A tube loader has a sloping top that carries its working deck and, in front of that, a tray for full tubes. Under this top, two cross members join the frame's side rails and hold down deck and tray. Design the cross member. The rails are 30 mm square steel tubes with inner faces 580 apart. A 1.5 mm cover sheet lies on rails and cross members alike. Measured from the front rail's inner face, M5 screws come down through the sheet at 40 and 185 for the tray, and at 340 and 560 for the deck. One fitter must be able to screw both down from above. Allow for half of the loader's estimated 80 kg on one member, 390 N at mid-span. It works indoors and dry. At two per loader that makes 80 a year.

A flat bar is enough here: 30 x 10 mm in S235, sawn to 580 so that it fits between the rails and can be welded to them. Its top lies flush with theirs and supports the cover sheet. Four M5 threads go right through at 40, 185, 340 and 560, so deck and tray are screwed down from above without nuts. The 10 mm thickness gives each screw a thread twice its diameter long. With 390 N at mid-span the solid section sees 390 x 580 / 4 / (30 x 10² / 6) = 113 MPa, about half the yield strength. At the thread nearest the middle the bar is weaker but the moment smaller, and the stress comes out about the same. The bar is powder-coated with the frame.

CAD program (FreeCAD, mm):

```python
"""Deck tie. y is measured from the front rail's outer face, 30 in front of the inner face that the brief measures from; the bar's top lies on z = 0."""

import FreeCAD as App
import Part
from FreeCAD import Vector

WEDGE_DEPTH = 640
WEDGE_TUBE = 30
DECK_SCREWS_Y = (370, 590)
COLLECTOR_SCREWS_Y = (70, 215)
DECK_T = 10


def block(x0, x1, y0, y1, z0, z1):
    return Part.makeBox(x1 - x0, y1 - y0, z1 - z0, Vector(x0, y0, z0))


def tap_through(places, m, depth):
    return [Part.makeCylinder(m / 2, depth, place, Vector(0, 0, -1)) for place in places]


bar = block(-WEDGE_TUBE / 2, WEDGE_TUBE / 2, WEDGE_TUBE, WEDGE_DEPTH - WEDGE_TUBE, -DECK_T, 0)
bar = bar.cut(tap_through([Vector(0, y, 0) for y in COLLECTOR_SCREWS_Y + DECK_SCREWS_Y], 5, DECK_T))

result = bar
Part.show(result)
```
